- A robot vacuum's roller turns in an opening in a flat guard. This part closes the gap to the floor behind that opening, so that dust is not thrown out backward.
- Datum: the floor, with the roller deck level.
- Guard underside: 3 mm up. The opening is 166 mm long; behind it lies a flat land about 9 mm deep.
- The roller is 164 mm long.
- The deck floats: it hinges 68 mm ahead of the opening's rear edge and sinks under its own weight, so this part may slide on the floor.
- Floors: tile, wood and rugs. It must not scratch.
- 30,000 a year.

A hard edge this close to the floor would scratch it, so the lip is rubber. EPDM does not scratch tile or wood, and stands damp.

It is a plain strip, 164 × 5 mm, as long as the roller. At 2 mm thick it leaves 1 mm to the floor with the deck level. As the deck sinks, the lip touches first at its rear edge, 73 mm from the hinge, and then carries part of the deck. So it also limits how far the roller presses into the floor.

Its front edge lies along the opening, and its top face is glued to the guard. A strip of constant thickness needs no mould: a steel-rule die cuts it from sheet. The corners are rounded to 1 mm, so that they don't start to peel.

CAD program (FreeCAD, mm):

```python
"""Guard lip. z = 0 is its underside, 1 mm above the floor with the deck level; the top face is glued to the guard."""

import FreeCAD as App
import Part
from FreeCAD import Vector

ROLLER_Y0 = -78
ROLLER_Y1 = 86


def pad(w, h, thickness, at=(0, 0), r=0):
    corner = Vector(at[0] - w / 2, at[1] - h / 2, 0)
    box = Part.makeBox(w, h, thickness, corner)
    if r:
        upright = [e for e in box.Edges if e.BoundBox.ZLength > thickness / 2]
        box = box.makeFillet(r, upright)
    return box


thickness = 2

piece = pad(5, ROLLER_Y1 - ROLLER_Y0, thickness, r=1)

result = piece
Part.show(result)
```
